At the top of the robot's mast a bare beam joins two posts. We need a dark trim that hides the beam from below, in front and behind, and finishes the opening beneath it.

Take heights from the beam's underside. The beam is 20 mm high and 125 mm deep, with two M3 tapped holes in its underside, 40 mm each side of the centreline at mid-depth. The posts are 130 mm deep, end at height 0, and have their inner faces 70 mm from the centreline. Strips set flush in those faces stop 12.5 mm below the beam, and above them the posts' inner sides are open. An outer cover surrounds the trim with an opening 210.8 mm wide, whose top is 28.4 mm up with corners of 22.4 mm radius.

It carries only a careless hand. The robot's chest passes close in front, so nothing may stand forward of the posts. Indoors, 100 a year.

One trough pushed up over the beam covers all three visible sides. Its floor is 3 mm thick, enough to sink an M3 countersunk head. Its front and rear walls are 2 mm thick and stand 126 mm apart inside, which leaves 0.5 mm to the beam on each side. The outer depth is 130 mm, flush with the posts.

The walls rise 28 mm and are 210 mm wide with 22 mm corner radii, so an even 0.4 mm joint remains to the outer cover. Below the beam the trim narrows to 139.4 mm and fits between the posts. There the opening's upper corners are rounded at 15 mm. These fillets run down 12 mm, just short of the strips, and end about 1 mm wide instead of as a feather edge.

Thin walls, fillets and a trough are awkward to mill, and 100 pieces don't repay a mould. I have it sintered in PA12, smoothed and painted. Two screws from below hold it. They go in before the beam is set on the posts, because the walls reach 35 mm out over each post and can't pass up between them.

The part in CadQuery (millimetres):

```python
"""Arch liner. Heights count from the ground: the beam's underside is z = 1471. The posts' front is y = 0, and y runs to the rear."""

import cadquery as cq

CLEAR = {2: 2.4, 2.5: 2.9, 2.9: 3.4, 3: 3.4, 4: 4.5, 5: 5.5, 6: 6.6, 10: 11}
HEIGHT, MAST_X, DARK_X, WINDOW_X, MAST_D = 1520, 130, 105, 70, 130
LINER_R = 22
LINER_TOP = 1499
WINDOW_TOP = 1468
WINDOW_R = 15
ARCH_Z = 1440
MAST_MID = MAST_D / 2
BEAM_Z = 1471
LINER_SCREW = 40
LINER_Z = WINDOW_TOP - 9                                                          # where the liner's corners run out


def block(width, y0, y1, z0, z1):
    """A box centred on x = 0."""
    return cq.Workplane("XY", origin=(0, y0, z0)).box(width, y1 - y0, z1 - z0, centered=(True, False, False))


upper = block(2 * DARK_X, 0, MAST_D, BEAM_Z, LINER_TOP).edges("|Y and >Z").fillet(LINER_R)
lower = block(2 * (WINDOW_X - 0.3), 0, MAST_D, LINER_Z, BEAM_Z)
window = block(2 * WINDOW_X, 0, MAST_D, ARCH_Z - 60, WINDOW_TOP).edges("|Y").fillet(WINDOW_R)
beam = block(2 * MAST_X, 2, MAST_D - 2, BEAM_Z, HEIGHT)

liner = upper.union(lower).cut(window).cut(beam)

# For ISO 10642 heads.
underside = cq.Workplane(cq.Plane(origin=(0, MAST_MID, WINDOW_TOP), xDir=(1, 0, 0), normal=(0, 0, -1)))
result = (
    liner.copyWorkplane(underside)
    .pushPoints([(LINER_SCREW, 0), (-LINER_SCREW, 0)])
    .cskHole(CLEAR[3], 2 * 1.12 * 3, 90)
)
```
